At the left end of a robot's squeegee, this part holds a bump roller and one end of a clip-on mop.

- Datum: the roller's upright axis, at the height of the squeegee bar's top face.
- The bar's flat top has two M6 threads: one 49.5 mm behind the axis and 38 mm inboard, the other 42.4 mm behind and 12 mm inboard.
- Roller: 84 mm in diameter, on an M8 bolt. Its rim runs 15 to 30 mm above its foot.
- The mop's clip has an upright face 14 mm outboard of the axis. Its M5 thread is 76 mm behind the axis and 26 mm down, and is used by hand from outside.
- The roller must touch walls before this part or the squeegee does.
- Load: about 300 N backward on the roller's rim when it catches a corner.
- Wet, with detergent.
- Yearly need: 300.

One neighbour is level and the other upright, so the part is an angle: laser cut from 3 mm stainless 304 and folded once.

The level leg, 108 × 68 mm, lies on the bar under two screws and carries the roller. The upright leg drops 38 mm below the bar's top and has a 5.5 mm hole for the mop's screw. Its inner face is 14 mm outboard of the axis, flat against the clip. Its outer face is at 17 mm, 25 mm inside the roller's rim, so the roller meets the wall first.

A caught corner pushes about 24 mm above the plate's middle: 300 × 24 = 7.2 N·m. On 68 × 3 mm, less the 8.4 mm hole, that is 81 MPa, without counting the folded leg, which stiffens the plate further.

The holes have clearance: 6.6 mm for M6 and 8.4 mm for M8. The edges are tumbled, because hands reach here to fit the mop, and the part is powder coated.

The part in CadQuery (millimetres):

```python
"""Left end bracket. x points forward, y outboard, z up. The origin lies on the floor, under the middle of the robot's rear axle; the brief's datum is at (-288, 470, 54)."""

import math
import cadquery as cq

PLATE = 3
BEAM_X = -394
BEAM_R = 1680
BEAM_TOP = 54
END_X, END_Y, END_FOOT, END_BOLT_Y, END_ROLLER, THUMB_AT = (-376, -268), 484, 16, (432, 458), (-288, 470, 84), (-364, 28)
LEG = 68


def beam_middle(y):
    return BEAM_X + BEAM_R - math.sqrt(BEAM_R ** 2 - y ** 2), y


END_SCREWS = [beam_middle(y) for y in END_BOLT_Y]

top = BEAM_TOP + PLATE
outer = END_Y + PLATE

# A square bend: one leg level and inward, the other hanging down.
bracket = (
    cq.Workplane("YZ", origin=(END_X[0], 0, 0))
    .polyline([
        (outer - LEG, top),
        (outer, top),
        (outer, END_FOOT),
        (END_Y, END_FOOT),
        (END_Y, BEAM_TOP),
        (outer - LEG, BEAM_TOP),
    ])
    .close()
    .extrude(END_X[1] - END_X[0])
)
bracket = bracket.edges("|X and >Y and >Z").fillet(2 * PLATE)
bracket = bracket.edges(cq.selectors.NearestToPointSelector((sum(END_X) / 2, END_Y, BEAM_TOP))).fillet(PLATE)

bracket = (
    bracket
    .copyWorkplane(cq.Workplane("XY", origin=(0, 0, top)))
    .pushPoints(END_SCREWS)
    .hole(6.6, PLATE)
    .copyWorkplane(cq.Workplane("XY", origin=(0, 0, top)))
    .pushPoints([END_ROLLER[:2]])
    .hole(8.4, PLATE)
    .copyWorkplane(cq.Workplane("XZ", origin=(0, END_Y, 0)))
    .pushPoints([THUMB_AT])
    .hole(5.5, PLATE)
)

result = bracket
```
